Two driven wheels pull a 560 g toy cat over hard floors and low rugs, and each needs a tyre, 200,000 a year in all. The rim is 18 mm in diameter and 8 mm wide, with a V-shaped ridge round its middle, 3 mm wide and 0.5 mm high; on the same axis the paw leaves a round space 26 mm across and 9.2 mm wide. A wheel carries about 2 N, turns at 183 rpm and delivers 0.025 N m at most, and the tyre must neither creep on the rim nor come off.

Grip asks for a soft material. TPE is injection moulded like the toy's other plastics and needs no curing, which suits a small part at this volume.

The tyre holds by stretch alone. Its bore is 17.2 mm for the 18 mm rim, which stretches it by 4.7%. With a modulus of about 3 MPa it presses on the rim with some 17 N in all, and at a friction of 0.5 it resists about 9 N. The motor brings 0.025 / 0.009 = 2.8 N there, so no glue is needed. A V groove inside takes the ridge and keeps the tyre from walking off sideways.

Moulded 24 mm across, it grows to 24.6 mm when stretched, which leaves 0.7 mm to the paw all round. The width is that of the rim, 8 mm.

Twenty cross grooves, 1 mm wide and 0.5 mm deep, give edges for rugs. The shoulders are rounded to 1.2 mm so that the tyre slides sideways more easily in turns.

The model, in CadQuery:

```python
"""Tyre."""

import cadquery as cq

WHEEL_D = 24
WHEEL_W = 8
RIM_D = 18
TYRE_STRETCH = 0.8
RIM_RIDGE = 0.5


def rim_ridge():  # it seats the tyre
    return [(RIM_D / 2, -1.5), (RIM_D / 2 + RIM_RIDGE, 0), (RIM_D / 2, 1.5)]


half, bore = WHEEL_W / 2, (RIM_D - TYRE_STRETCH) / 2
treads = (
    cq.Workplane("XY")
    .polarArray(WHEEL_D / 2, 9, 360, 20)
    .rect(1, 1)
    .extrude(half, both=True)
)
tyre = (
    cq.Workplane("XZ")
    .polyline(
        [
            (bore, -half),
            (WHEEL_D / 2, -half),
            (WHEEL_D / 2, half),
            (bore, half),
            *((r - TYRE_STRETCH / 2, -z) for r, z in rim_ridge()),
        ]
    )
    .close()
    .revolve(360, (0, 0), (0, 1))
    .edges("%CIRCLE")
    .edges(cq.selectors.RadiusNthSelector(-1))
    .fillet(1.2)
    .cut(treads)
)

result = tyre
```
